The end of a quadcopter's arm, a 3 mm plate with a horn that reaches 15.4 mm beyond the motor's axis, needs a replaceable bumper against branches and walls; each aircraft takes two of this hand, or 4,000 a year. From the motor's axis (u outward along the arm, v across), the horn's corners lie near (8.2, 4), (12.4, 1.4), (15.4, -2.5) and (7.3, -3.6), and M2 motor screws with 3.8 mm heads come up from below at (±4.5, ±4.5), and the one at (4.5, -4.5) may be longer to hold the bumper. The arm has a 5 mm hole on the axis that must stay open, and the motor's spinning bell, 18.8 mm across, starts 4 mm above the arm. The horn has a three-cornered window through it, with corners near (9.3, 1.3), (12.2, -1.2) and (9.3, -1.6), and the motor pad behind the horn has a corner near (5.9, -6.5).

A bumper should give and spring back, so it is TPU, and 4,000 a year pays for a mould.

It is a tray that the horn drops into. Its 0.8 mm floor lies under the arm, and the walls stand 1.4 mm above the arm's top, which leaves 2.6 mm to the bell. The rubber round the horn's tip, where the knock lands, is about 1.9 mm thick at its thinnest, at the top of the wall, and reaches 3.4 mm past the tip along the arm. The floor is open under the horn's window, and the pocket also follows the edge of the motor pad.

The one motor screw passes through a 2.2 mm hole in the floor, and the horn's shape in the pocket stops the guard from turning, so a pilot changes it by undoing one screw. The floor ends 3.4 mm from the motor's axis and short of the other screw heads, which therefore still seat on metal.

The pocket has 0.1 mm of play all round. Its walls and the outside lean 0.7 degrees, so the part draws straight out of the mould.

The model, in CadQuery:

```python
"""Arm guard A. A tray round the arm's horn; one motor screw passes through its floor. z from the arm's underside."""

from math import tan
import cadquery as cq

ARM_T = 3
DRAFT = 0.7
M2_CLEAR = 2.2
MOTOR_PITCH = 9
ARM_PAD = [(-10, 3.3, 6), (-7.4, 4.2, 2), (-6, 6.9, 2), (-2.6, 6.6, 2), (0, 5.4, 3), (2.6, 6.6, 2), (6.2, 6.9, 2)]
HORN = [(8.2, 4, 2), (12.4, 1.4, 8), (16, -2.7, 0.6), (7.3, -3.6, 1.5)]
HORN_WINDOW = [(8.9, 2.1, 0.55), (13, -1.5, 0.55), (9.2, -1.8, 0.55)]
GUARD_EDGE = [(6.9, 7.3, 0.4), (13.4, 4, 14), (17.6, -1.4, 10), (20.3, -5.6, 1.6), (12.5, -5.1, 10), (8.4, -5.7, 2), (6.6, -8.1, 2.6), (2.6, -7.9, 0.5)]
GUARD_FLOOR = [(2.2, -2.6, 0.5), (7.4, 1.2, 1), (7.4, 5.6, 0.3)]
GUARD_UNDER, GUARD_OVER, GUARD_PLAY = 0.8, 1.4, 0.1


def turned_over(corners):
    return [(u, -v, r) for u, v, r in reversed(corners)]


def rounded(corners, z=0):
    """A polygon with a radius at each corner; a radius shrinks where its sides are too short for it."""
    if sum(a[0] * b[1] - b[0] * a[1] for a, b in zip(corners, corners[1:] + corners[:1])) < 0:
        corners = corners[::-1]
    points = [cq.Vector(x, y) for x, y, _ in corners]
    ways = [((points[k - 1] - p).normalized(), (points[(k + 1) % len(points)] - p).normalized()) for k, p in enumerate(points)]
    halves = [a.getAngle(b) / 2 for a, b in ways]
    wanted = [c[2] / tan(h) for c, h in zip(corners, halves)]
    share = [min(1, 0.98 * (p - points[k - 1]).Length / max(wanted[k] + wanted[k - 1], 1e-9)) for k, p in enumerate(points)]
    legs = [w * min(share[k], share[(k + 1) % len(points)]) for k, w in enumerate(wanted)]
    start = points[-1] + ways[-1][1] * legs[-1]
    outline = cq.Workplane("XY", origin=(0, 0, z)).moveTo(start.x, start.y)
    for p, (back, on), leg in zip(points, ways, legs):
        a, b = p + back * leg, p + on * leg
        outline = outline.lineTo(a.x, a.y).tangentArcPoint((b.x, b.y), relative=False)
    return outline.close()


ARM_TIP = ARM_PAD + HORN + turned_over(ARM_PAD)

height = GUARD_UNDER + ARM_T + GUARD_OVER
horn = rounded(ARM_TIP).offset2D(GUARD_PLAY).extrude(height, taper=-DRAFT)
window = rounded(HORN_WINDOW).extrude(-GUARD_UNDER)
screw = (
    cq.Workplane("XY")
    .moveTo(MOTOR_PITCH / 2, -MOTOR_PITCH / 2)
    .circle(M2_CLEAR / 2)
    .extrude(-GUARD_UNDER)
)
guard = (
    rounded(GUARD_EDGE + GUARD_FLOOR, -GUARD_UNDER)
    .extrude(height, taper=DRAFT)
    .cut(horn)
    .cut(window)
    .cut(screw)
)

result = guard
```
